- Links a robotic thumb's middle bone to the palm, so that the thumb curls as its root turns. Ten a year, used indoors.
- Datum: palm pivot at (0, 0), thumb pivot at (0, 48.5), both on the link.
- Each pivot is a brass bush of 2.95 mm running diameter, with 1.1 mm between flange and washer.
- As the thumb closes, the palm's edge comes in from the +x side and reaches (0, 12).
- The head of the screw on which the thumb's root turns, 5.5 across, comes in from the same side. With the thumb closed, its centre is at (2.7, 27.6).
- A nut, 6.4 across its corners, travels round the thumb pivot at a distance of 7, from (-5.7, 44.4) through (-7, 48.5) to (-5.5, 52.8).
- A knock on the open thumb pushes the link together with up to 57 N.

A straight strip fails at all three obstacles: the palm's edge and the screw's head reach its centreline, and the nut would touch its side. So the link bows. Its first curve, of 19 mm mean radius, swings out to x = -11 and passes the palm's edge with about 6 mm to spare. The second curves the other way, with 12.5 mm, and hollows the strip round the nut. Between the two curves, the strip passes the screw's head with about 3.4 mm to spare.

The bow turns the push into bending: 57 N x 11 mm = 627 N mm. The strip is 5.5 mm wide and 1 mm thick, a section modulus of 5 mm³, so it bears about 135 MPa with the direct load. Stainless steel 304 takes that, with a yield of some 205 MPa.

The shape is flat, so the laser cuts it as easily as a straight link. The eyes are then reamed to 3 mm for the bushes. At 1 mm thick, it has 0.1 mm of side play.

The model, in CadQuery:

```python
"""Bowed coupler. Bowed to pass the end of the palm's thumb arm and the middle pivot's nut."""

import math
import cadquery as cq

STRIP = 1  # couplers
THUMB_COUPLER = 48.5
BOW_OUT, BOW_IN, BOW_W = (8, 18.5, 19), (-11.7, 43.5, 12.5), 5.5  # the bowed coupler's two curves: centre and mean radius
BUSH_D = 3


def belt(circles):
    """The outline that runs anticlockwise round circles (x, y, r); r < 0 is a hollow."""
    runs = []
    for (xa, ya, ra), (xb, yb, rb) in zip(circles, [*circles[1:], circles[0]]):
        out = math.atan2(yb - ya, xb - xa) - math.acos((ra - rb) / math.hypot(xb - xa, yb - ya))
        runs.append(((xa + ra * math.cos(out), ya + ra * math.sin(out)), (xb + rb * math.cos(out), yb + rb * math.sin(out))))
    outline = cq.Workplane("XY").moveTo(*runs[0][0])
    for (_, b), (c, _) in zip(runs, [*runs[1:], runs[0]]):
        outline = outline.lineTo(*b).tangentArcPoint(c, relative=False)
    return outline.close()


def strip_link(length, outline):
    return (
        outline.extrude(STRIP)
        .faces(">Z")
        .workplane(origin=(0, 0, 0))
        .pushPoints([(0, 0), (0, length)])
        .hole(BUSH_D)
    )


half, (xa, ya, ra), (xb, yb, rb) = BOW_W / 2, BOW_OUT, BOW_IN

result = strip_link(THUMB_COUPLER, belt([(0, 0, half), (xa, ya, half - ra), (xb, yb, rb + half), (0, THUMB_COUPLER, half), (xb, yb, half - rb), (xa, ya, ra + half)]))
```
